When a robot thumb's knuckle bends, a link makes its end joint bend too. The link is yours to design.

Put the datum on its fixed pin, with x toward the moving pin and y toward the palm, in mm:

- Both pins are 2.5 in diameter, hardened, and 22.5 apart. The link turns on both.
- It moves in a slot 2.1 wide, and has 2.5 of free radius round each pin.
- A gear hub, 4.6 in diameter, comes closest when the thumb is straight. Its centre is then at x 3.6, y -3.2.

The link pulls as well as pushes, with up to 130 N. Play at the pins shows up directly at the thumb's tip. The joints are greased and stay indoors. The yearly need is 40.

It is a flat part with two good holes, so I laser-cut it from 1.5 mm stainless 304 and ream the eyes. The sheet leaves 0.3 mm on each side in the slot. Reamed to 2.53 mm, the eyes have only 0.03 mm of play.

The eyes are 4.4 mm across, inside the free radius, and the shank between them is 2.2 mm wide. A straight shank would touch the hub, whose edge comes to 0.9 mm from the centre line. So I cut a round hollow that keeps 0.25 mm clear of it.

That hollow is the weakest place, 1.7 mm wide. At 130 N the direct stress is 130 / (1.7 x 1.5) = 51 MPa. The hollow lies on one side, which adds about 45 MPa of bending. The sum is under half of the steel's 205 MPa yield strength.

The model, in CadQuery:

```python
"""Thumb link."""

from math import atan2, cos, degrees, dist, radians, sin
import cadquery as cq

THUMB_FIRST = 23
FIRST_PIN = 2.5
EYE_PLAY = 0.03
LINK_T, LINK_W, LINK_EYE, LINK_BLEND, LINK_PLAY = 1.5, 2.2, 4.4, 1, 0.3
CRANK_ANGLE, ROCKER_ANGLE = 32, 58  # toward the wrist, from the palm side and from the back
FIRST_CRANK = 4.8
FIRST_ROCKER = 4.7
WHEEL_HUB = 4.6


def polar(radius, angle):
    return radius * cos(radians(angle)), radius * sin(radians(angle))


def crank(radius):
    """Where a link's fixed end lies (y, z) from the joint before it."""
    return -radius * cos(radians(CRANK_ANGLE)), -radius * sin(radians(CRANK_ANGLE))


def rocker(radius):
    """Where a link's moving end lies (y, z) from the joint that it bends."""
    return radius * cos(radians(ROCKER_ANGLE)), -radius * sin(radians(ROCKER_ANGLE))


def link_length(length, crank_r, rocker_r):
    y, z = rocker(rocker_r)
    return round(dist(crank(crank_r), (y, z + length)), 1)


def link_body(length):
    """From the fixed eye along x; the palm lies toward +y."""
    return (
        cq.Workplane("XY")
        .box(length, LINK_W, LINK_T, centered=(False, True, False))
        .pushPoints([(0, 0), (length, 0)])
        .circle(LINK_EYE / 2)
        .extrude(LINK_T)
        .edges("|Z")
        .filter(lambda e: abs(abs(e.Center().y) - LINK_W / 2) < 0.01)
        .fillet(LINK_BLEND)
    )


def first_link_body(first):
    y, z = rocker(FIRST_ROCKER)
    lean = degrees(atan2(y - crank(FIRST_CRANK)[0], z + first - crank(FIRST_CRANK)[1]))
    hub = (
        cq.Workplane("XY")
        .moveTo(*polar(FIRST_CRANK, CRANK_ANGLE + lean - 90))  # clears the wheel's hub when the digit is straight
        .circle(WHEEL_HUB / 2 + LINK_PLAY - 0.05)
        .extrude(LINK_T)
    )
    return link_body(link_length(first, FIRST_CRANK, FIRST_ROCKER)).cut(hub)


eyes = (
    cq.Workplane("XY")
    .pushPoints([(0, 0), (link_length(THUMB_FIRST, FIRST_CRANK, FIRST_ROCKER), 0)])
    .circle((FIRST_PIN + EYE_PLAY) / 2)
    .extrude(LINK_T)
)

result = first_link_body(THUMB_FIRST).cut(eyes)
```
